Design the hub of a 160 mm road wheel that runs inside a mower's rubber track. There are six wheels per machine and 1,800 a year.

Distances are from the hub's inboard end.
- Two sealed 6204 bearings (20 x 47 x 14) carry it on a fixed axle. Their outer faces lie at 0 and 96 mm.
- A 25 mm spacer tube, 68 long, stands between the inner rings, which are clamped through it.
- The wheel's steel web is 6 mm thick and must be centred at 48 mm. It will be joined to the hub permanently.
- Beside the web there is free room up to 80 mm diameter.
- Worst load: 2,700 N radially, when one wheel rides over a stone, with 950 N sideways at the rim.
- The wheel works in mud and water.

Sideways load decides the bearing spread: 950 N at 80 mm radius over 82 mm between bearing centres adds 930 N to half the radial load, about 2.3 kN on the worse bearing. A 6204 stands that easily.

I turn the hub from S355 tube, which welds well and leaves little to bore out. Outside, it steps from 60 to 56 mm at 45 mm from the inboard end. The web slides on from the other end and stops there, so its 6 mm lies centred at 48 without a jig.

Inside, each bearing has a seat 0.02 mm tight, and the 40 mm bore between leaves a 3.5 mm shoulder and clears the spacer. The inboard seat is 14 deep, the outboard one 15. The outboard bearing therefore stops on the spacer and not on the hub, and clamping the inner rings can't load the balls sideways.

The part in FreeCAD (millimetres):

```python
"""Wheel hub."""

import FreeCAD as App
import Part
from FreeCAD import Vector

HUB_L, HUB_D, HUB_LAND, HUB_BORE = 96, 56, 60, 40
SEAT_FLOAT = 1  # the outer bearing stops on the spacer, this far short of its seat's floor
DISH_T = 3
BEARING_6204 = (20, 47, 14, 28.6)
PRESS = 0.02


def stepped(*steps, bore=(), edge=0.5):
    """The half section of a turned piece on the XZ plane: steps and bores are (diameter, length) from z = 0 up; every outer corner is chamfered."""
    def stair(rows):
        ends = [sum(length for _, length in rows[:k]) for k in range(len(rows) + 1)]
        return [Vector(d / 2, 0, z) for k, (d, _) in enumerate(rows) for z in ends[k:k + 2]]
    ring = stair(steps) + stair(bore or [(0, sum(length for _, length in steps))])[::-1]
    corners = []
    for a, b, c in zip(ring[-1:] + ring, ring, ring[1:] + ring[:1]):
        outer = (b.x - a.x) * (c.z - b.z) - (b.z - a.z) * (c.x - b.x) > 0
        if outer and b.x and min((a - b).Length, (c - b).Length) > 2 * edge:
            corners += [b + (to - b) * (edge / (to - b).Length) for to in (a, c)]
        else:
            corners.append(b)
    return Part.Face(Part.makePolygon(corners + corners[:1]))


web = 2 * DISH_T

fit, seat = BEARING_6204[1] - PRESS, BEARING_6204[2]
section = stepped(
    (HUB_LAND, (HUB_L - web) / 2),
    (HUB_D, (HUB_L + web) / 2),
    bore=[(fit, seat), (HUB_BORE, HUB_L - 2 * seat - SEAT_FLOAT), (fit, seat + SEAT_FLOAT)],
)
tube = section.revolve(Vector(0, 0, 0), Vector(0, 0, 1), 360)

result = tube
Part.show(result)
```
